Each side of a welding robot's wrist has a belt drive in a shallow pocket. A cover closes each side. x runs from the tilt axis towards the elbow, heights outward from the body's side face.

- Side face: about 90 mm wide, rounded at x = −44 mm and closing in a rounded tip at 312 mm. The cover may overhang it by up to 4 mm.
- Pocket: 82 mm wide, from −41 to 300 mm on one side and to 268 mm on the other.
- Driven pulley: 43 mm across at x = 0; its screw stands 18.7 mm high. The motor pulley is at 215 mm on one side and 145 mm on the other, with its screw up to 18.7 mm high.
- M4 threads, 11.5 mm deep, at x = 58, 178 and 256 mm, 38 mm either side of the centre line.
- A gasket, 0.85 mm when squeezed, lies underneath.
- At most 28 mm high.
- Faces hot spatter and knocks.
- 800 a year.

Hot spatter and knocks rule out a thin plastic shell, and the rounded form suits a casting. At 800 a year, sand casting in A356 needs only a pattern and one flat core.

For the cover, the two sides differ only in where the motor pulley stands and how the pocket ends. A cover that is symmetrical about its centre line and long enough for the longer pocket fits both, so one pattern does.

The outside stands 24 mm high. With a 4 mm wall the roof is at 20 mm, 1.3 mm above the highest screw. Both ends are rounded, and the sides have draft.

Six bosses, about 11 mm wide at the rim, run into the side wall. Their screw seats lie 10 mm above the body, so M4 × 20 screws reach 10 mm into the threads. Their heads end 14 mm above the body. That is below the cover's skin at x = 58 and 178 mm; at 256 mm, where the cover tapers, the skin over their outer edge is only about 13 mm high, so they stand up to 1 mm proud there, which does no harm. Only the rim, the seats and the holes are machined.

The part in build123d (millimetres):

```python
"""Wrist cover. x runs as in the brief; y points outward from the middle of the wrist, so the body's side face lies at y = 58."""

import math
from bisect import bisect
from itertools import accumulate
from build123d import *

CLEARANCE = {3: 3.4, 4: 4.5, 5: 5.5, 6: 6.6, 8: 9, 10: 11}
DRAFT = 1.5
UP = (0, 0, 1)
FAR = (0, 1, 0)
NEAR = (0, -1, 0)
REAR = (1, 0, 0)


def spot(way, x, y, z):
    """A place on a face that looks that way; its z points out of the metal."""
    return Location(Plane((x, y, z), x_dir=UP if way[0] else REAR, z_dir=way))


def raised(spots, height):
    return [s * Pos(0, 0, height) for s in spots]


WRIST_SIDE = 58
COVER_PARTING, COVER_WALL, COVER_SEAT, COVER_BOSS_D = WRIST_SIDE - 2, 4, 10, 11
GASKET_SQUEEZED = 0.85
COVER_RIM = WRIST_SIDE + GASKET_SQUEEZED
COVER_ROWS = [(-47, -46.5, 46.5, -26, 26, 3.4, 0), (60, -46.5, 46.5, -26, 26, 3.4, 0), (240, -46.5, 46.5, -26, 26, 3.4, 0), (310, -44, 44, -23, 23, 3, 0)]
COVER_SCREWS = [spot(FAR, x, WRIST_SIDE, z) for x in (58, 178, 256) for z in (-38, 38)]


def outline(*corners):
    """A face on XY through (x, y) or (x, y, size): a size above 0 rounds that corner, one below 0 chamfers it."""
    edges, ends = [], []
    for k, corner in enumerate(corners):
        here, size = Vector(corner[:2]), corner[2] if len(corner) > 2 else 0
        back, on = ((Vector(corners[(k + step) % len(corners)][:2]) - here).normalized() for step in (-1, 1))
        half = math.acos(max(-1, min(1, back.dot(on)))) / 2
        reach = size / math.tan(half) if size > 0 else -size
        ends.append((here + back * reach, here + on * reach))
        if size > 0:
            edges.append(Edge.make_tangent_arc(ends[-1][0], -back, ends[-1][1]))
        elif size < 0:
            edges.append(Edge.make_line(*ends[-1]))
    edges += [Edge.make_line(a[1], b[0]) for a, b in zip(ends, ends[1:] + ends[:1]) if (a[1] - b[0]).length > 1e-6]
    face = Face(Wire(edges))
    return face if face.normal_at().Z > 0 else -face


def oblong(x0, x1, y0, y1, corner=0):
    return outline((x0, y0, corner), (x1, y0, corner), (x1, y1, corner), (x0, y1, corner))


def turned(*corners):
    """The solid that a profile of (radius, z) corners sweeps about z."""
    return Solid.revolve(Plane.XZ * outline(*corners), 360, Axis.Z)


def drafted(profile, near, far, near_draft=DRAFT, far_draft=DRAFT, parting=0):
    """A side profile (x, z), drawn out to the near and the far side with draft from the parting."""
    face = profile.faces()[0]
    face = face if face.normal_at().Z > 0 else -face
    halves = [Solid.extrude_taper(face, (0, 0, near), near_draft)] if near else []
    halves += [Solid.extrude_taper(face, (0, 0, far), far_draft).mirror(Plane.XY)] if far else []
    return spot(NEAR, 0, parting, 0) * (halves[0].fuse(halves[1]).clean() if near and far else halves[0])


def rod(place, d, z0, z1):
    return place * Solid.make_cylinder(d / 2, z1 - z0, Plane((0, 0, z0)))


def block(x0, x1, y0, y1, z0, z1):
    return Solid.make_box(x1 - x0, y1 - y0, z1 - z0, Plane((x0, y0, z0)))


def bore(spots, d, depth, lead=0, over=0):
    """Holes into a face, with a lead-in chamfer; over clears what stands above the face."""
    mouth = [(d / 2 + lead, 0), (d / 2, -lead)] if lead else [] if over else [(d / 2, 0)]
    top = [(0, over), (d / 2 + lead, over)] if over else [(0, 0)]
    tool = turned(*top, *mouth, (d / 2, -depth), (0, -depth))
    add([s * tool for s in spots], mode=Mode.SUBTRACT)


def spot_face(spots, d, height=8):
    add([rod(s, d, 0, height) for s in spots], mode=Mode.SUBTRACT)


def remove(*solids):
    for solid in solids:
        add(solid, mode=Mode.SUBTRACT)


def section(x, y0, y1, z0, z1, n, mid, slope, side):
    """The outline across X at x: y0 to y1 wide at height mid, z0 to z1 high. n: 2 an ellipse, 3 full, 6 nearly square; (above, below) if they differ. Both halves lean in from mid by slope, the draft."""
    y, half, edges = (y0 + y1) / 2, (y1 - y0) / 2, []
    for high, power in zip((z1 - mid, z0 - mid), n if isinstance(n, tuple) else (n, n)):
        if abs(high) < 1e-6:
            edges.append(Edge.make_line((x, y1, mid), (x, y0, mid)))
            continue
        lean = min(slope * abs(high), 0.6 * half)
        turns = [k * math.pi / 400 for k in range(401)]
        rise = [abs(math.sin(t)) ** (2 / power) if 0 < k < 400 else 0 for k, t in enumerate(turns)]
        fine = [Vector(x, y + (half - lean * r) * math.copysign(abs(math.cos(t)) ** (2 / power), math.cos(t)), mid + high * r) for t, r in zip(turns, rise)]
        run = [0, *accumulate((b - a).length for a, b in zip(fine, fine[1:]))]
        spots = [(bisect(run, s := run[-1] * k / 12) - 1, s) for k in range(1, 12)]
        points = [fine[0], *(fine[i] + (fine[i + 1] - fine[i]) * ((s - run[i]) / (run[i + 1] - run[i])) for i, s in spots), fine[-1]]
        ways = [Vector(0, -lean, way * high).normalized() * (run[-1] / 12) for way in (1, -1)]
        edges.append(Edge.make_spline(points, ways, parameters=list(range(13)), scale=False))
    return Wire([edges[side < 0], Edge.make_line((x, y0, mid), (x, y1, mid))] if side else edges)


def rounded(s, depth, how):
    """Rows that close the end s over depth: a "dome", a barrel about "y" or "z" (which narrows at its tip, for draft), or "flat" with an edge of that radius."""
    x, y0, y1, z0, z1, n, mid = s
    y, out = (y0 + y1) / 2, []
    for f in (0.12, 0.2, 0.3, 0.4, 0.5, 0.6, 0.7, 0.8, 0.87, 0.93, 0.97, 0.99, 1):
        fy, fz = {"dome": (f, f), "y": (1, f), "z": (f, 1 - (1 - f) ** 4 * 1.3), "flat": (1, 1)}[how]
        edge = abs(depth) * (1 - f) * (how == "flat")
        out.append((x + depth * (1 - math.sqrt(1 - f * f)), y + (y0 - y) * fy + edge, y + (y1 - y) * fy - edge, mid + (z0 - mid) * fz + edge, mid + (z1 - mid) * fz - edge, n, mid))
    return out


def even(rows):
    """Rows at even steps, on curves that pass through the given ones and never overshoot them: a loft through uneven sections bulges."""
    flat = [(*r[:5], *(r[5] if isinstance(r[5], tuple) else (r[5], r[5])), r[6]) for r in rows]
    steps = [math.hypot(b[0] - a[0], max(abs(v - u) for u, v in zip(a[1:5], b[1:5]))) for a, b in zip(flat, flat[1:])]
    rates = [[(v - u) / h for u, v in zip(a, b)] for a, b, h in zip(flat, flat[1:], steps)]
    slopes = [rates[0], *([2 * p * q / (p + q) if p * q > 0 else 0 for p, q in zip(a, b)] for a, b in zip(rates, rates[1:])), rates[-1]]
    out, count = [], min(max(round(sum(steps) / 15), 20), 40)
    for i in range(count):
        s, k = i * sum(steps) / (count - 1), 0
        while k < len(steps) - 1 and s > steps[k]:
            s, k = s - steps[k], k + 1
        t, h = s / steps[k], steps[k]
        r = [(1 + 2 * t) * (1 - t) ** 2 * a + t * (1 - t) ** 2 * h * p + t * t * (3 - 2 * t) * b + t * t * (t - 1) * h * q for a, b, p, q in zip(flat[k], flat[k + 1], slopes[k], slopes[k + 1])]
        out.append((*r[:5], (r[5], r[6]), r[7]))
    return out


def laid(rows, wall, start, end, past):
    rows = [(*r[:5], r[5] if len(r) > 5 else 2.5, r[6] if len(r) > 6 else (r[3] + r[4]) / 2) for r in rows]
    if wall:
        slope = lambda k, i: (rows[min(k + 1, len(rows) - 1)][i] - rows[max(k - 1, 0)][i]) / (rows[min(k + 1, len(rows) - 1)][0] - rows[max(k - 1, 0)][0])
        rows = [(r[0], *(r[i] + wall * math.hypot(1, slope(k, i)) * (1 if i % 2 else -1) for i in range(1, 5)), *r[5:]) for k, r in enumerate(rows)]
    for way, how in ((1, start), (-1, end)):
        first, rest = (rows[0], rows[1:]) if way > 0 else (rows[-1], rows[-2::-1])
        first = (first[0] + way * (wall if how else -past * bool(wall)), *first[1:])
        rows = ((rounded(first, way * max(how[0] - wall, 1), how[1]) if how else [first]) + rest)[::way]
    return even(rows)


def body(rows, wall=0.0, start=None, end=None, side=0, past=1.0, draft=1.5, at=Plane.XY):
    """A smooth solid along X through rows (x, y0, y1, z0, z1, n, mid); n and mid may be left off; mid = z0 (a flat bottom) is for solid bodies with square or dome ends only.
    start, end: (depth, "dome", "y", "z" or "flat") closes that end inside the first or last x, round or with an edge radius, and the next row lies further in than depth; None cuts it square and leaves it open.
    With wall: the room inside, which runs past an open end. side: 1 or -1 gives only what lies above or below mid; a room then reaches 1 past it, so that a half shell is the one less the other. at: where X, Y and Z lie."""
    rows = [(*r[:6], r[6] - side * bool(wall)) for r in laid(rows, wall, start, end, past)]
    near = [(rows[max(k - 1, 0)], rows[min(k + 1, len(rows) - 1)]) for k in range(len(rows))]
    steep = [min(math.hypot(1, max(abs(b[1] - a[1]), abs(b[2] - a[2])) / (b[0] - a[0])), 4) for a, b in near]
    return Solid.make_loft([at * section(*r, math.tan(math.radians(draft)) * s, side) for r, s in zip(rows, steep)])


def sideways(y=0, z=0):
    """The plane of a loft whose rows are parted at that y."""
    return Plane((0, y, z), x_dir=REAR, z_dir=NEAR)


def wrist_cover_loft(wall=0):
    return body(COVER_ROWS, wall, start=(COVER_ROWS[0][2], "z"), end=(42, "z"), side=-1, at=sideways(COVER_PARTING))


def wrist_cover_room():
    with BuildPart() as room:
        add(wrist_cover_loft(COVER_WALL))
        r = COVER_BOSS_D / 2 + 1
        for x, _, z in (s.position for s in COVER_SCREWS):  # the bosses run into the wall
            remove(drafted(oblong(x - r, x + r, *sorted((z - math.copysign(r, z), 1.5 * z)), r - 0.1), 29.5, 0, 2, parting=WRIST_SIDE + 26))
    return room.part


with BuildPart() as cover:
    add(wrist_cover_loft())
    remove(wrist_cover_room())
    remove(block(-70, 350, 40, COVER_RIM, -60, 60))
    spot_face(raised(COVER_SCREWS, COVER_SEAT), 8, 20)
    bore(raised(COVER_SCREWS, COVER_SEAT), CLEARANCE[4], COVER_SEAT)

result = cover.part
```
